Sun heats a robot's camera housing, and rain runs down over its window. The left housing needs a roof that tilts with it. Datum: the tilt axis on the housing's own axis; forward is positive.

- Housing: 108 across, its window face at 100, its rear cover 136 across and ending at -124.
- Two posts on top, at 44 and -70, have M4 threads and end 78.6 above the axis.
- On the column side, a neck 66 across joins the housing at 0.
- The column's skin is 89 from the axis.
- Free length: 160 ahead and 160 behind.
- The lamp below the housing stays uncovered.
- 50 a year.

A half tube over the housing shades its top and the upper half of both sides, and leaves the lamp below free. I laser-cut the blank from 1.21 mm 304 and roll it; the curve stiffens sheet this thin, and polished stainless throws back much of the sun.

The outer radius is 80. That rests the sheet on the posts, leaves an air gap of about 25 round the housing and 11 over the rear cover, and still clears the column by 9.

It runs from -155 to 141, so 41 of roof stands ahead of the window and the rear cover is covered too. The front's lower corners are rounded off in a wide sweep, which opens the view to the sides.

A notch of radius 37 on the column side passes the neck with 4 to spare. Two 4.5 holes on the crown take the post screws.

The part in build123d (millimetres):

```python
"""Left shield. A half tube with rounded front corners and a notch for the neck, in the housing's axes."""

import math
from build123d import *

SKIN = 1.21
CLEAR = {3: 3.4, 4: 4.5, 5: 5.5, 6: 6.6, 8: 9, 10: 11}  # clearance holes, ISO 273
SHIELD_R, SHIELD_Z, SHIELD_ROUND, SHIELD_NOTCH = 80, (-155, 141), 48, 37
SHIELD_POSTS_Z = (44, -70)
UP = (Align.CENTER, Align.CENTER, Align.MIN)
X, Y, Z = Vector(1, 0, 0), Vector(0, 1, 0), Vector(0, 0, 1)


def at(point, z_dir=Z, x_dir=None):
    return Location(Plane(point, x_dir or (Y if abs(z_dir.X) > 0.9 else X if abs(z_dir.X) < 0.1 else Z), z_dir))


def outline(plane, *corners):
    """A closed sketch through corners (u, v), or (u, v, radius)."""
    with BuildSketch(plane) as shape:
        Polygon(*[c[:2] for c in corners], align=None)
        for u, v, radius in (c for c in corners if len(c) > 2):
            fillet(shape.vertices().sort_by_distance((u, v, 0))[0], radius)
    return shape.sketch


def holes(d, depth, way, points):
    """Holes that begin at points and run along way."""
    with Locations(*[at(point, way) for point in points]):
        Cylinder(d / 2, depth, align=UP, mode=Mode.SUBTRACT)


side = 1

rear, front = SHIELD_Z
rise = SHIELD_R * math.sin(SHIELD_ROUND / SHIELD_R)
with BuildPart() as form:
    with Locations((0, 0, rear)):
        Cylinder(SHIELD_R, front - rear, rotation=(0, 0, -90), align=UP)
    extrude(outline(Plane.YZ, (0, rear), (SHIELD_R + 1, rear), (SHIELD_R + 1, front), (0, front, rise)), SHIELD_R + 1, both=True, mode=Mode.INTERSECT)
    holes(2 * SHIELD_NOTCH, SHIELD_R + 1, X * -side, [(0, 0, 0)])
with BuildPart() as shield:
    thicken(form.faces().filter_by(GeomType.CYLINDER).sort_by(SortBy.AREA)[-1], -SKIN)
    holes(CLEAR[4], SHIELD_R + 1, Y, [(0, 0, z) for z in SHIELD_POSTS_Z])

result = shield.part
```
